Foam blocks of up to 200 kg lie on six long supports while hot wires pass around them. Each support is two of these parts, joined end to end. Distances are from the joint.

- Fixed down at 2,631.7 and 3,064.9 mm, on round studs with M8 threads. No prop is possible in between, because a moving frame passes beneath.
- Height available: 135 mm above the studs, where a hot wire that comes down across the supports has its lowest stop.
- On top lie wooden battens 38.1 mm wide, held by M5 screws at 157.5, 1,057.5, 1,372.5 and 2,272.5 mm.
- Upright wires run lengthwise between the supports, so each should be as narrow as its batten.
- Load on each pair: 333 N from the block.
- Sag under that load: at most 4 mm.
- 480 a year.

Narrow, and free over 5,263 mm: that asks for a tall, thin-walled section. S235 rectangular tube of 38.1 x 127 x 3 mm is exactly as wide as the batten and fits the height.

With the 333 N as a point load at mid-span and free ends, it sags 333 x 5,263³ / (48 x 210,000 x 1.7e6) = 2.8 mm. The two fixings at each end reduce that. With its own weight, stress at the welded joint is about 26 MPa.

Each half is 3,080 mm long, 15 mm past the outer stud. The top has four 7 mm holes, countersunk to 8 mm, for M5 rivet nuts, since a 3 mm wall is thin for a thread that is often used. At the studs, 9 mm holes in the bottom take M8 screws, and 14 mm holes above let the head and key through.

The model, in build123d:

```python
"""Slat. Half a slat; its joint is at -y."""

from build123d import *

WALL_DEPTH = 8  # a hole through one wall of a tube; a tapped wall is as thick as its thread is wide
CLEAR = {4: 4.5, 5: 5.5, 6: 6.6, 8: 9, 10: 11}
BED_L = 6242
END_D = 76.2
END_Y = BED_L / 2 - END_D / 2  # end frames, from the middle of the bed
ARM_L = 375
INNER_Y = END_Y - END_D - ARM_L
SLAT_W = 38.1
SLAT_H = 127
SLAT_L = 3080
STOOL_OFF = 18
STOOL_YS = (END_Y - STOOL_OFF, INNER_Y)
CAP_L = 1195
CAP_GAP = 20
CAP_HOLES = (-450, 450)
CAP_YS = [(CAP_L + CAP_GAP) * (k + 0.5) for k in range(2)]
X, Y, Z = Vector(1, 0, 0), Vector(0, 1, 0), Vector(0, 0, 1)
LOW = (Align.CENTER, Align.CENTER, Align.MIN)


def aim(point, way, across=None):
    """A place at point whose z runs along way, and whose x along across."""
    way = Vector(way)
    return Location(Plane(point, x_dir=across or (Y if abs(way.X) > 0.9 else X), z_dir=way))


def tube(along, dx, dy, dz, wall):
    """Feature: a length of rectangular tube about the origin."""
    plane, w, h, length = {"x": (Plane.YZ, dy, dz, dx), "y": (Plane.XZ, dx, dz, dy), "z": (Plane.XY, dx, dy, dz)}[along]
    with BuildSketch(plane, mode=Mode.PRIVATE) as section:
        RectangleRounded(w, h, 1.5 * wall)
        RectangleRounded(w - 2 * wall, h - 2 * wall, wall / 2, mode=Mode.SUBTRACT)
    extrude(section.sketch, amount=length / 2, both=True)


def drill(points, way, d, depth, sink=0, point=False):
    """Feature: holes that enter at points and run along way. Holes of a thread's size are tapped."""
    with Locations([aim(p, way) for p in points]):
        Cylinder(d / 2, depth, align=LOW, mode=Mode.SUBTRACT)
        if sink:
            Cone(sink / 2, d / 2, (sink - d) / 2, align=LOW, mode=Mode.SUBTRACT)
        if point:
            with Locations((0, 0, depth)):
                Cone(d / 2, 0, 0.3 * d, align=LOW, mode=Mode.SUBTRACT)


with BuildPart() as slat:
    tube("y", SLAT_W, SLAT_L, SLAT_H, 3)
    drill([(0, at + y - SLAT_L / 2, SLAT_H / 2) for at in CAP_YS for y in CAP_HOLES], -Z, 7, WALL_DEPTH, sink=8)  # for rivet nuts M5
    drill([(0, y - SLAT_L / 2, -SLAT_H / 2) for y in STOOL_YS], Z, CLEAR[8], 5)
    drill([(0, y - SLAT_L / 2, SLAT_H / 2) for y in STOOL_YS], -Z, 14, 5)  # for screw and key

result = slat.part
```
